A plane's blade has to be tilted slightly to level its edge. This lever does it from under the blade's upper end. The datum is its pivot, a 3 mm rivet on a seat 2.8 mm below the blade's underside.

Towards the edge, the lever carries a disc that runs in the blade's slot. The disc has a 3 mm tail to be riveted through the lever, with a countersunk head 4.6 mm across. It must move 2.3 mm to each side; the recess round it allows a swing of 14 degrees.

The other way, the casting under the lever ends 11 mm from the pivot, and the blade ends at 65 mm. The user reaches the lever there with thumb or finger and pushes sideways, normally with about 15 N, at worst with 50 N at the tip against the stop. Bare hands, damp shops. We make 30,000 planes a year, with one each.

The short arm follows from the swing: 2.3 / sin 14° = 9.5 mm. The long arm is 74 mm, so its tip stands 9 mm beyond the blade, where a finger finds it, and multiplies the push nearly eight times.

There are only 2.8 mm under the blade, so the lever is one strip, 1.52 mm thick. Past the casting, at 13 mm, it is bent 4 degrees away from the blade to make room for the finger.

It is 10 mm wide at the pivot and tapers to 4.6 mm before the grip. There 50 N at the tip, 27 mm away, gives 1,350 / 5.4 = 250 MPa. S355 steel stays below its yield.

An edge of 1.5 mm would cut into the finger, so along the last 25 mm both sides are folded down into ears up to 8 mm high. A progressive die pierces, countersinks and folds the whole part, which pays at this volume. Nickel plating keeps off rust.

CAD program (CadQuery, mm):

```python
"""Lateral lever."""

import math

import cadquery as cq

LEVER_T = 1.52
LEVER_W = 10
LEVER_R = 1.3
LEVER_KINK_AT = 13
LEVER_KINK = 4
LEVER_L = 74
GRIP_L, GRIP_W, EAR_H, EAR_ANGLE = 25, 4.6, 7, 82
DISC_ARM = 9.5
DISC_HEAD = 4.6
RIVET_D = 3
LEVER_PLAN = [(-DISC_ARM - LEVER_W / 2, LEVER_W / 2), (LEVER_KINK_AT + 3, LEVER_W / 2), (LEVER_L - GRIP_L - 2, GRIP_W / 2), (LEVER_L + 1, GRIP_W / 2)]
EAR = [(0, 0), (6, EAR_H), (GRIP_L - 2, EAR_H + 1), (GRIP_L, 0)]


def both_sides(half):
    """The corners of a shape that is symmetric about x, from those of its upper half."""
    return [(x, -y) for x, y in half] + half[::-1]


kink = math.radians(LEVER_KINK)


def on_kink(radius, angle):
    """The point of the side view at an angle along the kink, which bends about a centre below the strip."""
    x = LEVER_KINK_AT - LEVER_T * math.tan(kink / 2)
    return (x + radius * math.sin(angle), -LEVER_T + radius * math.cos(angle))


start = LEVER_PLAN[0][0]
tail_x = LEVER_KINK_AT + (LEVER_L - LEVER_KINK_AT) * math.cos(kink)
tail_z = -(LEVER_L - LEVER_KINK_AT) * math.sin(kink)

strip = (
    cq.Workplane("XZ")
    .moveTo(start, 0)
    .lineTo(*on_kink(LEVER_T, 0))
    .threePointArc(on_kink(LEVER_T, kink / 2), on_kink(LEVER_T, kink))
    .lineTo(tail_x, tail_z)
    .lineTo(tail_x + LEVER_T * math.sin(kink), tail_z + LEVER_T * math.cos(kink))
    .lineTo(*on_kink(2 * LEVER_T, kink))
    .threePointArc(on_kink(2 * LEVER_T, kink / 2), on_kink(2 * LEVER_T, 0))
    .lineTo(start, LEVER_T)
    .close()
    .extrude(LEVER_W, both=True)
)
plan = (
    cq.Workplane("XY")
    .polyline(both_sides(LEVER_PLAN))
    .close()
    .extrude(LEVER_W, both=True)
    .edges("|Z")
    .edges("<X")
    .fillet(4.9)
)
holes = (
    cq.Workplane("XY")
    .pushPoints([(0, 0), (-DISC_ARM, 0)])
    .circle(RIVET_D / 2 + 0.05)
    .extrude(LEVER_W, both=True)
)
countersink = cq.Workplane(
    obj=cq.Solid.makeCone(DISC_HEAD / 2, 0, DISC_HEAD / 2, pnt=cq.Vector(-DISC_ARM, 0, 0))
)
lever = strip.intersect(plan).cut(holes).cut(countersink)

# the thumb grip: two ears folded down
bend = (
    cq.Workplane("XZ")
    .moveTo(0, LEVER_R)
    .rect(GRIP_L, LEVER_T, centered=False)
    .revolve(EAR_ANGLE, (0, 0, 0), (-1, 0, 0))
)
ear = (
    cq.Workplane("XY", origin=(0, 0, LEVER_R))
    .polyline(EAR)
    .close()
    .extrude(LEVER_T)
    .edges(cq.selectors.NearestToPointSelector((*EAR[1], LEVER_R + LEVER_T / 2)))
    .fillet(12)
    .edges(cq.selectors.NearestToPointSelector((*EAR[2], LEVER_R + LEVER_T / 2)))
    .fillet(7.5)
    .rotate((0, 0, 0), (1, 0, 0), -EAR_ANGLE)
)
grip = (
    bend.union(ear)
    .translate((0, GRIP_W / 2, -LEVER_R))
    .mirror("XZ", union=True)
    .translate((LEVER_L - LEVER_KINK_AT - GRIP_L, 0, 0))
    .rotate((0, 0, 0), (0, 1, 0), LEVER_KINK)
    .translate((LEVER_KINK_AT, 0, 0))
)

result = lever.union(grip)
```
